- Closes the underside of a rolling reception robot and carries its low sensors. Datum: floor, midway between the legs, y to the back.
- Shell above: 2.5 mm wall, lower edge 76 mm up. Outline about x ±241; toes y −355 and heels y 277 at x ±130; y −313 and 188 at x 0.
- M4 posts end 33 mm up at (±55, −275), (±205, −205), (±205, 110), (±62, 172).
- Wheels 140 × 45 at (±198, −72), able to drop 14 mm and move 4 mm forward. Casters at (±155, −280) and (±155, 206) sweep a 43 mm radius.
- Sensors, 55 mm up: 18.3 mm barrels at x ±14 and ±178 (toes), ±140 and ±172 (heels); at the heel a 12 mm receiver at x 0 and 8 mm charging pins at x ±22.
- Indoor floors, scuffs, wet mopping. 100 a year.

The rim is a shallow pan that follows a double-shoe outline, and 100 a year do not pay for an injection mould. I form it from one black ABS sheet, which needs no paint where shoes scuff it. The wall ends up 2.4 mm thick.

Above a lower edge that curves inward the sides open upward by about 4°, so the pan lifts off its tool. That curve alone would meet the floor in a sharp bend of about 60°, where the sheet can thin and later crack, so a radius of 5 mm outside and 2.6 mm inside leads into the floor. It ends just outside the wheel windows. The sides rise 6 mm past the shell's edge, inside it, and hide the joint.

The floor is screwed up against the eight posts. Its wheel windows are 53 × 146 mm: 4 mm clear on each side, and still about 3 mm at the front when a wheel has dropped fully. The caster holes are 94 mm, which leaves about 4 mm round the sweep.

All eight large barrels get the same 18.5 mm hole, so one cutter in one jig drills them after the openings are routed.

CAD program (CadQuery, mm):

```python
"""Base rim."""

import math
import cadquery as cq

PAN_WALL = 2.4
SHOE = [(0, -313, 188, -50, 50, 129, 143, 152, 151), (20, -316, 188, -48, 48, 130, 145, 158, 153), (33, -321, 190, -46, 46, 133, 153, 196, 158),
        (41, -325, 193, -48, 48, 136, 162, 250, 164), (52, -331, 200, -60, 60, 139, 171, 272, 173), (66, -338, 214, -69, 71, 143, 183, 280, 182),
        (95, -350, 254, -78, 81, 149, 190, 282, 191), (130, -356, 277, -80, 83, 151, 192, 282, 194), (172, -350, 273, -71, 74, 148, 186, 280, 188),
        (190, -341, 264, -60, 62, 144, 178, 272, 181), (203, -331, 252, -52, 50, 139, 173, 250, 174), (215, -317, 235, -46, 34, 133, 168, 214, 166),
        (227, -296, 203, -50, 14, 124, 158, 168, 154), (235, -268, 150, -72, -16, 109, 134, 135, 128), (240, -228, 60, -104, -55, 82, 91, 91, 86),
        (242, -190, -25, -128, -90, 56, 60, 61, 58)]
INSTEP_X, INSTEP_HALF, INSTEP_BLEND, INSTEP_RISE = 128, 59, 7, 4.5  # the raised tongue that carries the laces
RIM_Z = 76
PAN_Z = 33
PAN_BEND = 5  # outer radius between wall and floor; the inner one is less by the wall
SONAR_D = 18.5
WHEEL_X = 198
WHEEL_Y = -72
CASTERS = [(155, -280), (155, 206)]
PAN_PILLARS = [(55, -275), (205, -205), (205, 110), (62, 172)]
RIM_LAP = 6
RIM_SENSOR_X = 14
RIM_SENSOR_Z = 55
CONTACT_X = 22
CONTACT_SHANK = 8
HEEL_SONAR_X, INFRARED_D = 140, 12
DROP_SENSORS = [(178, 0.2), (172, 0.78)]
CLEAR = {2: 2.4, 2.2: 2.6, 2.5: 2.9, 2.9: 3.4, 3: 3.4, 3.5: 3.9, 4: 4.5, 5: 5.5, 6: 6.6, 8: 9}  # clearance holes
Z = cq.Vector(0, 0, 1)
BOTH = (1, -1)


def paired(points):
    return [(side * x, y) for side in BOTH for x, y in points]


def ease(value, start, end):
    """0 at start, 1 at end, and a smooth step between."""
    t = min(max((value - start) / (end - start), 0), 1)
    return t * t * (3 - 2 * t)


def through(rows, lengths):
    """The row at s, on curves through the given rows that never overshoot. Steps go by the first column and the columns named."""
    steps = [math.hypot(b[0] - a[0], max(abs(b[i] - a[i]) for i in lengths)) for a, b in zip(rows, rows[1:])]
    rates = [[(v - u) / h for u, v in zip(a, b)] for a, b, h in zip(rows, rows[1:], steps)]
    slopes = [rates[0], *([2 * p * q / (p + q) if p * q > 0 else 0 for p, q in zip(a, b)] for a, b in zip(rates, rates[1:])), rates[-1]]

    def row(s):
        run, k = s * sum(steps), 0
        while k < len(steps) - 1 and run > steps[k]:
            run, k = run - steps[k], k + 1
        t, h = run / steps[k], steps[k]
        return [(1 + 2 * t) * (1 - t) ** 2 * a + t * (1 - t) ** 2 * h * p + t * t * (3 - 2 * t) * b + t * t * (t - 1) * h * q
                for a, b, p, q in zip(rows[k], rows[k + 1], slopes[k], slopes[k + 1])]
    return row


def bisect(short, low, high):
    """The value between low and high at which short(value) stops being true."""
    for _ in range(24):
        mid = (low + high) / 2
        low, high = (mid, high) if short(mid) else (low, mid)
    return low


def rounded_off(points, t):
    """The point at t on the curve that a chain of corners rounds to."""
    chain = [points[0] * 2 - points[1], *points, points[-1] * 2 - points[-2]]
    run = (t + 1) / 2 * (len(points) - 1)
    k = min(max(int(run), 0), len(points) - 2)
    f = run - k
    weights = ((1 - f) ** 3, 3 * f ** 3 - 6 * f * f + 4, -3 * f ** 3 + 3 * f * f + 3 * f + 1, f ** 3)
    return sum((p * (w / 6) for p, w in zip(chain[k:k + 4], weights)), cq.Vector())


shoe_row = through([(-r[0], *r[1:]) for r in SHOE[:0:-1]] + SHOE, (1, 7))


def shoe_skin(s, t):
    x, toe, heel, front, back, cap, instep, collar, counter = shoe_row(s)
    proud = INSTEP_RISE * ease(abs(abs(x) - INSTEP_X), INSTEP_HALF + INSTEP_BLEND, INSTEP_HALF - INSTEP_BLEND)
    instep, front = instep + proud, front - proud
    sole, run = 30, front - toe
    side_view = [(toe - 2, sole), (toe + 1, sole + 0.55 * (cap - sole)), (toe + 0.035 * run, sole + 0.86 * (cap - sole)), (toe + 0.16 * run, cap - 3),
                 (toe + 0.42 * run, cap + 0.36 * (instep - cap)), (front - 0.2 * run, instep - 3), (front - 0.05 * run, instep + 0.2 * (collar - instep)),
                 (front - 0.012 * run, instep + 0.62 * (collar - instep)), (front, collar), ((front + back) / 2, collar), (back, collar),
                 (back + 4, counter + 0.62 * (collar - counter)), (back + 0.2 * (heel - back), counter + 0.15 * (collar - counter)),
                 (heel - 0.2 * (heel - back), counter - 2), (heel - 4, sole + 0.75 * (counter - sole)), (heel + 3, sole)]
    return rounded_off([cq.Vector(x, y, z) for y, z in side_view], -t)


def sole_outline(count=120):
    """The cover's lower edge in plan, at even steps from the middle of the heel."""
    def crossing(s, low, high):
        return shoe_skin(s, bisect(lambda t: shoe_skin(s, t).z < RIM_Z, low, high))
    stations = [s for s in (0.5 + k / 300 for k in range(150)) if shoe_skin(s, 0.2).z > RIM_Z + 1]
    half = [crossing(s, -1, 0.2) for s in stations] + [crossing(s, 1, 0.2) for s in stations[::-1]]
    points = [cq.Vector(-p.x, p.y, 0) for p in half] + [cq.Vector(p.x, p.y, 0) for p in half[-2:0:-1]]
    edge = cq.Wire.makePolygon(points, close=True)
    return [edge.positionAt(k / count) for k in range(count)]


OUTLINE = sole_outline()


def outline_at(t, inset):
    """The point at t on that outline, moved in by inset."""
    points = OUTLINE[-2:] + OUTLINE + OUTLINE[:3]

    def on(t):
        return rounded_off(points, (2 + (t + 1) / 2 % 1 * len(OUTLINE)) / (len(OUTLINE) + 4) * 2 - 1)
    return on(t) + Z.cross(on(t + 0.001) - on(t - 0.001)).normalized() * inset


# The flat floor ends 15.6 inside the outline; from there the skin goes round the bend and up the wall.
pan_bend = [(PAN_Z - PAN_WALL + PAN_BEND * (1 - math.cos(a)), 15.6 - PAN_BEND * math.sin(a)) for a in map(math.radians, range(0, 61, 6))]
pan_row = through([*pan_bend, (PAN_Z + 10, 7.5), (RIM_Z, 5.2), (RIM_Z + 18, 4.5)], (1,))


def pan_skin(s, t):
    z, inset = pan_row(s)
    return outline_at(t, inset) + Z * z


def normal_of(skin, s, t, step=1e-3):
    return (skin(s, t + step) - skin(s, t - step)).cross(skin(s + step, t) - skin(s - step, t)).normalized()


def net_of(skin, sections, count):
    """Points and outward normals of a skin. Moved along these, its end sections stay flat."""
    net = []
    for i in range(sections):
        s, row = i / (sections - 1), []
        for j in range(count):
            t = 2 * j / count - 1
            normal = normal_of(skin, s, t)
            if i in (0, sections - 1):
                if abs(normal.z) > 0.9:
                    normal = Z * round(normal.z)
                else:
                    normal = (normal - Z * normal.z) * (1 / max(1 - normal.z ** 2, 0.5))
            row.append((skin(s, t), normal))
        net.append(row)
    return net


def inside(net, wall=0.0):
    """The solid within a skin, less wall all round, lofted through its sections."""
    wires = []
    for row in net:
        points = [p - n * wall for p, n in row]
        edge = cq.Edge.makeSpline(points, periodic=True, parameters=list(range(len(points) + 1)))
        wires.append(cq.Wire.assembleEdges([edge]))
    return cq.Solid.makeLoft(wires)


def spot(x, t):
    """The point on the pan's wall at x and the sensors' height, and the normal out of it. The search starts from t."""
    skin, z = pan_skin, RIM_SENSOR_Z
    s = min((k / 40 for k in range(41)), key=lambda s: abs(skin(s, t).z - z))
    for _ in range(30):
        p = skin(s, t)
        s += max(min((z - p.z) / ((skin(s + 1e-4, t).z - p.z) / 1e-4), 0.03), -0.03)
        t += max(min((x - p.x) / ((skin(s, t + 1e-4).x - p.x) / 1e-4), 0.08), -0.08)
    return skin(s, t), normal_of(skin, s, t)


def bore(place, diameter, outward=6, inward=8):
    """A hole square through a wall at a spot."""
    point, normal = place
    return cq.Solid.makeCylinder(diameter / 2, outward + inward, point + normal * outward, normal * -1)


WHEEL_OPENING, CASTER_OPENING = (53, 146), 94


def rim_spot(x, end):
    """On the pan's wall, at the toes (end -1) or the heel (1)."""
    return spot(x, 0.0 if end < 0 else 1.0)


def rim_sonars():
    """Two between the toes, and one in each heel."""
    return [rim_spot(side * RIM_SENSOR_X, -1) for side in BOTH] + [spot(side * HEEL_SONAR_X, side * 0.86) for side in BOTH]


def drop_spots():
    """At the toes and heels of the left side, then of the right one."""
    return [spot(side * x, side * t) for side in BOTH for x, t in DROP_SENSORS]


def under_pan(points):
    return [(cq.Vector(x, y, PAN_Z - PAN_WALL), Z * -1) for x, y in paired(points)]


def rim_holes():
    """Spots and diameters."""
    return [*((p, SONAR_D) for p in rim_sonars() + drop_spots()), *((rim_spot(side * CONTACT_X, 1), CONTACT_SHANK + 0.5) for side in BOTH),
            (rim_spot(0, 1), INFRARED_D + 0.2), *((p, CLEAR[4]) for p in under_pan(PAN_PILLARS))]


pan_net = net_of(pan_skin, 60, 120)
floor = cq.Workplane("XY", origin=(0, 0, PAN_Z + 1))
wheel_windows = floor.pushPoints(paired([(WHEEL_X, WHEEL_Y)])).rect(*WHEEL_OPENING).extrude(-10).edges("|Z").fillet(8)
caster_openings = floor.pushPoints(paired(CASTERS)).circle(CASTER_OPENING / 2).extrude(-10)

part = (
    cq.Workplane(obj=inside(pan_net))
    .intersect(cq.Workplane("XY").box(600, 800, RIM_Z + RIM_LAP, centered=(True, True, False)))
    .cut(cq.Workplane(obj=inside(pan_net, PAN_WALL)))
    .cut(wheel_windows)
    .cut(caster_openings)
)
for place, diameter in rim_holes():
    part = part.cut(cq.Workplane(obj=bore(place, diameter)))

result = part
```
